Two lift cylinders push a rock breaker's boom up by one pin through its knee. The part wanted carries that pin across the boom. All sizes are from the boom's middle plane.

- The pin is 70 mm. Each rod eye is 76 wide, centred at 239, and pushes with up to 203 kN. It needs 1 mm of side play.
- The boom's two webs are 12.7 thick, with outer faces at 151.
- At each end the pin runs in a pressed bush, 85 outside and 64 long, behind a dust seal 6 wide.
- Each bush has a grease groove 16 mm in from its outer end. The pin mustn't be drilled for grease, as it bends most just there.
- Hammer shocks, mud and stone dust; grease comes from a hand gun.
- 40 are needed a year.

Since the eyes' inner faces lie at 201, the tube is 400 long and ends 1 mm short of each. I turn it from thick S355 tube, 127 outside, which welds readily into the webs.

Each end has a seat of 85, 70 deep, for bush and seal together. That leaves a wall of 21 round the bush, which matters because the tube stands 49 mm out from the webs with 203 kN on each end. Between the seats the bore is 78, so the pin touches only its bushes. The seats are bored in line after welding, since the weld's heat would pull them out of true.

Grease comes from outside: an M10 × 1 hole at each end, 178 from the middle, goes through the wall to the bush's groove. The pin stays undrilled where it bends most. Chamfers of 1 at the mouths lead the bushes in.

The model, in CadQuery:

```python
"""Knee tube."""

import cadquery as cq

EDGE = 1  # lead-in chamfer
BIG = 70  # pins
BUSH_WALL, SEAL_W, SIDE_PLAY, TUBE_RELIEF = 7.5, 6, 1, 8
BUSH_L = 64
EYE_W = BUSH_L + 2 * SEAL_W
LUG_IN = EYE_W / 2 + SIDE_PLAY
LIFT_Z = 239
KNEE_TUBE_D = 127

KNEE_GREASE = 16  # from a bush's outer end

KNEE_TUBE_L = 2 * (LIFT_Z - LUG_IN)
KNEE_NIPPLE_Z = KNEE_TUBE_L / 2 - SEAL_W - KNEE_GREASE
NIPPLE_M, NIPPLE_PITCH, NIPPLE_THREAD, NIPPLE_DEPTH = 10, 1, 12, 24

# A pivot tube with a seat for bush and dust seal in each end.
seat, deep = BIG + 2 * BUSH_WALL, BUSH_L + SEAL_W
tube = (
    cq.Workplane("XY")
    .cylinder(KNEE_TUBE_L, KNEE_TUBE_D / 2)
    .edges("%CIRCLE")
    .chamfer(2)
    .faces(">Z")
    .workplane()
    .hole(BIG + TUBE_RELIEF)
    .faces(">Z")
    .workplane()
    .hole(seat, deep)
    .faces("<Z")
    .workplane()
    .hole(seat, deep)
    .faces("<Z or >Z")
    .edges(cq.selectors.RadiusNthSelector(0))
    .chamfer(EDGE)
)

# tapped holes for the grease nipples
result = (
    tube.copyWorkplane(cq.Workplane("ZX", origin=(0, KNEE_TUBE_D / 2, 0)))
    .pushPoints([(side * KNEE_NIPPLE_Z, 0) for side in (1, -1)])
    .cboreHole(NIPPLE_M - NIPPLE_PITCH, NIPPLE_M, NIPPLE_THREAD, NIPPLE_DEPTH)
)
```
